This part presses a toothed belt into a matching toothed jaw, so that a carriage can be pulled by the belt.

Requirements, measured from the centre of the jaw's middle tooth gap, at half the belt's width:
- The belt is 9 mm wide. Seven tooth gaps at 2 mm pitch hold it, and all must share the force.
- Behind the belt is a slot 3.6 mm deep and 10.1 mm high, open at both ends and underneath. It is 17.6 mm long at the belt and 22 at its back. It begins 1.6 mm behind the centre, and its roof is 4.6 mm above the centre.
- An M3 set screw on the centre presses from behind. Its point is a plain pin 2 mm in diameter and 1.5 mm long.
- The screw normally pushes with 670 N; an overtightened one reaches 1,500 N.
- The part goes in from the slot's end after the belt, and must not fall out underneath once the screw is in.
- Dry indoor air. We need 1,000 a year.

A flat plate does this, laser-cut from 3 mm sheet, tumbled and zinc plated. It is 16 long, so it covers all seven teeth (14 mm), and 9 high like the belt. At 3 thick it slides into the 3.6 slot with 0.6 to spare.

A 2.2 mm hole in the middle takes the screw's 2 mm pin. The plate hangs on it and can't drop through the open underside. The pin is only 1.5 long in a 3 mm hole, so the screw's shoulder does the pushing.

Bending is worst across the hole, where 6.8 mm of width is left. With the reaction spread over 14 mm, 670 N gives 335 x 3.5 / 10.2 = 115 MPa. An overtightened screw raises that to about 257 MPa. Soft cover sheet could take a set there, so the plate is S355. The corners are rounded by 1 mm.

The model, in build123d:

```python
"""Clamp plate. Slides in behind the belt, hangs on the set screw's point, and spreads its force over all seven teeth.
The origin is the middle of the face on the belt, 1.6 behind the centre of the jaw's middle tooth gap; z points to the screw"""

from build123d import *

CUT = Mode.SUBTRACT
THICK_SHEET = 3
BELT_W = 9
CLAMP_PLATE_L = 16
DOG_HOLE = 2.2

with BuildPart() as part:
    with BuildSketch():
        RectangleRounded(CLAMP_PLATE_L, BELT_W, 1)
        Circle(DOG_HOLE / 2, mode=CUT)
    extrude(amount=THICK_SHEET)

result = part.part
```
